- Holds a rear-view camera on top of a sewer crawler, and ties two side levers and a sheet roof together.
- Datum: axis and rear face of the barrel below; heights from the axis, distances aft of the face.
- Levers: inner faces 30 apart. An M5 screw enters from each side at 30 aft, 139 high, and at 32 forward, 126 high.
- Roof: lies flat at 151 high, held by M5 screws on the centre line at 30 forward and 14 aft.
- Camera: Ø20 x 26, with a Ø24 x 2 window, looking aft on an axis 126 high, window about 50 aft. Its lead leaves downward.
- Room: from 50 forward to 60 aft, and down to 105 high.
- The camera must stay dry under water.
- 60 a year.

One solid block does three jobs, so I mill it from aluminium 6061: 30 wide, 92 long and 39 high. Its sides are the levers' spacing and its top is the roof's seat, so the bracket becomes a closed frame without more spacers.

The camera goes in from the rear face, into a 20.1 bore 30 deep. A 24.1 recess, 2 deep, takes the window flush; both are glued. From below, a pocket 16 wide, 40 long and 22 deep breaks into the end of that bore. The lead passes through it, and it is then filled with potting resin. This seals the camera's back without a gland.

All M5 threads are blind: 11.8 deep in the sides and 11.5 in the top. Water therefore cannot follow a screw into the camera's room.

CAD program (CadQuery, mm):

```python
"""Rear camera block."""

import math
import cadquery as cq

SADDLE_HALF = 15
ROOF_Z = 151
LEVER_SCREWS, STRUT_ENDS = [(-186, 66), (-164, 66), (30, 139)], [(-79, 66), (-32, 126)]
ROOF_SCREWS = [(0, -30), (0, 14)]
REAR_CAMERA_Z = 126
REAR_CAMERA_FACE = 50
DRILL_POINT = 140


def tap(body, plane, points, size, depth, pitch):
    """Tapped blind holes with a drill point, from the workplane inwards."""
    core = size - pitch
    drilled = depth + 2.5 * pitch
    tip = drilled + core / 2 / math.tan(math.radians(DRILL_POINT / 2))
    tool = (
        cq.Workplane("XZ")
        .polyline([(0, 0), (size / 2, 0), (size / 2, -depth), (core / 2, -depth), (core / 2, -drilled), (0, -tip)])
        .close()
        .revolve(360, (0, 0), (0, 1))
        .val()
    )
    return body.copyWorkplane(plane).pushPoints(points).cutEach(lambda loc: tool.moved(loc), True)


part = (
    cq.Workplane("XY", origin=(0, -42, 112))
    .box(2 * SADDLE_HALF, REAR_CAMERA_FACE + 42, ROOF_Z - 112, centered=(True, False, False))
    .edges("|X and <Y and <Z")
    .fillet(6)
)

# Window recess and bore of a 20 mm camera module.
part = (
    part.copyWorkplane(cq.Workplane("ZX", origin=(0, REAR_CAMERA_FACE, 0)))
    .pushPoints([(REAR_CAMERA_Z, 0)])
    .cboreHole(20.1, 24.1, 2, 30)
)

# filled with potting resin round the lead
pocket = (
    cq.Workplane("XY", origin=(0, 2, 112))
    .box(16, 40, 134 - 112, centered=(True, True, False))
    .edges("|Z")
    .fillet(6.5)
)
part = part.cut(pocket)

side_screws = [LEVER_SCREWS[2], STRUT_ENDS[1]]
part = tap(part, cq.Workplane("YZ", origin=(SADDLE_HALF, 0, 0)), side_screws, 5, 11.8, 0.8)
part = tap(part, cq.Workplane("ZY", origin=(-SADDLE_HALF, 0, 0)), [(z, y) for y, z in side_screws], 5, 11.8, 0.8)
part = tap(part, cq.Workplane("XY", origin=(0, 0, ROOF_Z)), ROOF_SCREWS, 5, 11.5, 0.8)

result = part
```
